Locking pliers need a way to let go. This lever sits inside the moving handle and pries the toggle link back when a finger presses its tail.

Datum: the lever's pin, x toward the tail, y toward the link, in mm. The pin's shank is 3.85. The handle is a channel with a round floor, 10 wide inside at the pin and 8 wide at x = −22. Its floor lies at y = −7.8 at the pin and y = −4 at x = −22.

When the tool locks, a rounded hump on the 4 mm thick link comes down at (−14, 4). It must tip the lever and press it against the floor, as the handle's stop. Pressing the tail must then push the hump away far enough to open the handle by 9°. The tail may reach x = 48. Aim for 80 N at the finger, but allow for 210 N when the joints are dry. 20,000 a year, for oily, gritty use.

The hump is hardest to move at first and needs travel later, so the nose is shaped as a cam. At the locked position the hump's force passes about 6 mm from the pin, against 40 mm at the tail. As the lever turns, the contact moves out toward the tip, 22.5 mm from the pin.

A small channel of 1.2 mm C45, pressed, pierced and hardened, gives bending stiffness from its flanges at little weight. Its width follows the handle:

- 5.4 mm at the nose, where the handle narrows
- 8.8 mm at the pin, because the flanges swing down into the round floor there
- 9.4 mm at the tail, for the finger

The tail curves down at its end. The hole is 4 mm, for 0.15 mm of play on the pin. The nose's flanges land on the handle's floor, which shares the stop load with the pin.

The part in CadQuery (millimetres):

```python
"""Release lever, drawn with its tail pressed. In the locked tool it is tipped 20 degrees about the pin, its nose down on the handle's floor."""

import math

import cadquery as cq

SIDE_PLAY = 0.15
SHEET = 1.5
LEVER_SHEET = 1.2
GRIP_HALF, BARREL_HALF, NOSE_HALF = 6.5, 7, 2.7
LEVER_HALF = GRIP_HALF - SHEET - 2 * SIDE_PLAY
FULCRUM_HALF = LEVER_HALF - 2 * SIDE_PLAY  # the lever is narrower at its pin, where its flanges swing in the handle's round floor
LEVER_NOSE = [(-23.5, 6.7, 0), (-16.2, 5.8, 8), (-8, 10.4, 7)]  # a cam: the hump bears near the pin while the lock is tight, then on the tip
LEVER_BACK = [*LEVER_NOSE, (2, 6, 25), (16, -2.3, 25), (37, -3.6, 15), (47, -11.5, 0)]  # from its pin
LEVER_ROWS = [(-23, NOSE_HALF), (-15, NOSE_HALF), (-2, FULCRUM_HALF), (20, LEVER_HALF), (46.5, LEVER_HALF)]
LEVER_DEPTH = 14
LEVER_SIDE = [(-22.5, 11, 0), (-22.5, 5.15, 0.5), (-11, -0.5, 15), (-2, -3.6, 10), (15, -6.5, 30), (34, -6.3, 15), (43, -11.8, 1.5), (46, -9.5, 0), (46, 11, 0)]
PIN_D = 4


def corner(before, at, after):
    """The start, centre and end of the arc that rounds an (x, y, corner radius) point."""
    point, radius = cq.Vector(*at[:2]), at[2]
    a = (cq.Vector(*before[:2]) - point).normalized()
    b = (cq.Vector(*after[:2]) - point).normalized()
    half_angle = a.getAngle(b) / 2
    reach = radius / math.tan(half_angle)
    centre = point + (a + b).normalized() * (radius / math.sin(half_angle))
    return point + a * reach, centre, point + b * reach


def outline(points):
    """A closed line through (x, y, corner radius) points, from a sharp first one."""
    line = cq.Workplane("XY").moveTo(*points[0][:2])
    for before, at, after in zip(points, points[1:], points[2:] + points[:1]):
        if at[2] > 0:
            start, _, end = corner(before, at, after)
            line = line.lineTo(start.x, start.y).tangentArcPoint((end.x, end.y), relative=False)
        else:
            line = line.lineTo(*at[:2])
    return line.close()


def crown_at(back, x):
    """The height of a channel's back at x, and its length per unit of x there."""
    first, last = back[-2:]
    for before, at, after in zip(back, back[1:], back[2:]):
        start, centre, end = corner(before, at, after)
        if x < start.x:
            first, last = before, at
            break
        if x <= end.x:
            rise = math.sqrt(at[2] ** 2 - (x - centre.x) ** 2)
            return centre.y + math.copysign(rise, at[1] - centre.y), at[2] / rise
    slope = (last[1] - first[1]) / (last[0] - first[0])
    return first[1] + slope * (x - first[0]), math.hypot(1, slope)


def trough(plane, half, depth, sheet, slant):
    """A channel's section: a round back at the origin, walls along +x."""
    wall, crown = half - sheet, sheet * slant
    return (
        cq.Workplane(plane)
        .moveTo(depth, -half)
        .lineTo(half, -half)
        .threePointArc((0, 0), (half, half))
        .lineTo(depth, half)
        .lineTo(depth, wall)
        .lineTo(crown + wall, wall)
        .threePointArc((crown, 0), (crown + wall, -wall))
        .lineTo(depth, -wall)
        .close()
        .val()
    )


def channel(back, rows, depth, sheet):
    """A channel that opens toward -Y, blended from row to row."""
    spans = []
    for (x0, half0), (x1, half1) in zip(rows, rows[1:]):
        sections = []
        for f in (0, 0.2, 0.4, 0.6, 0.8, 1):
            x = x0 + f * (x1 - x0)
            y, slant = crown_at(back, x)
            half = half0 + (half1 - half0) * f * f * (3 - 2 * f)
            plane = cq.Plane(origin=(x, y, 0), xDir=(0, -1, 0), normal=(1, 0, 0))
            sections.append(trough(plane, half, depth, sheet, slant))
        spans.append(cq.Solid.makeLoft(sections))
    return cq.Workplane(obj=spans[0].fuse(*spans[1:], glue=True))


# A sheet channel trimmed to its side view
lever = channel(LEVER_BACK, LEVER_ROWS, LEVER_DEPTH, LEVER_SHEET).intersect(
    outline(LEVER_SIDE).extrude(2 * BARREL_HALF, both=True)
)
lever = lever.cut(cq.Workplane("XY").circle(PIN_D / 2).extrude(2 * BARREL_HALF, both=True))

result = lever
```
